A stack of disc springs, 12.5 mm across, keeps a gas valve's packing tight, and this part holds the stack down and sets its load, up to 2.8 kN at 148 °C. Take the top of the springs as zero: they press at their outer edge, and an M14 × 1 internal thread runs from 3.4 mm below to 4.2 above, with a plain 14.2 mm bore over it. A 5.94 mm stem turns through the middle and stands well above, and the handle's underside is at 7.7 mm. Fitters adjust the part from above with the handle off, by a fraction of a turn; 5,000 a year.

It is a hollow bolt in 316, turned and threaded in one go with the spring face, so that the face is square to the thread. The hexagon is milled afterwards.

The threaded part is 4.5 mm long. Its 0.6 mm chamfers leave a 12.8 mm flat face, just wide enough for the springs' 12.5 mm outer edge, and about 3.3 mm of full thread. At 2.8 kN that thread shears at roughly 40 MPa. With a 1 mm pitch, a sixteenth of a turn moves the springs by 0.06 mm, fine enough to reset the load.

On top stands a hexagon 9 mm across flats and 2.5 high. A deep socket fits over it inside the 14.2 mm bore and clears the stem. The total of 7 mm leaves 0.7 under the handle. The 6.1 mm bore lets the stem turn freely.

The model, in CadQuery:

```python
"""Packing bolt."""

import math

import cadquery as cq

BOLT_THREAD = 14
BOLT_L, BOLT_BORE, BOLT_CHAMFER, HEX_AF, HEX_H = 4.5, 6.1, 0.6, 9, 2.5

head = (
    cq.Workplane("XY", origin=(0, 0, BOLT_L))
    .polygon(6, HEX_AF / math.cos(math.pi / 6))
    .extrude(HEX_H)
)

result = (
    cq.Workplane("XY")
    .circle(BOLT_THREAD / 2)
    .extrude(BOLT_L)
    .edges("%CIRCLE")
    .chamfer(BOLT_CHAMFER)
    .union(head)
    .faces(">Z")
    .workplane()
    .hole(BOLT_BORE)
)
```
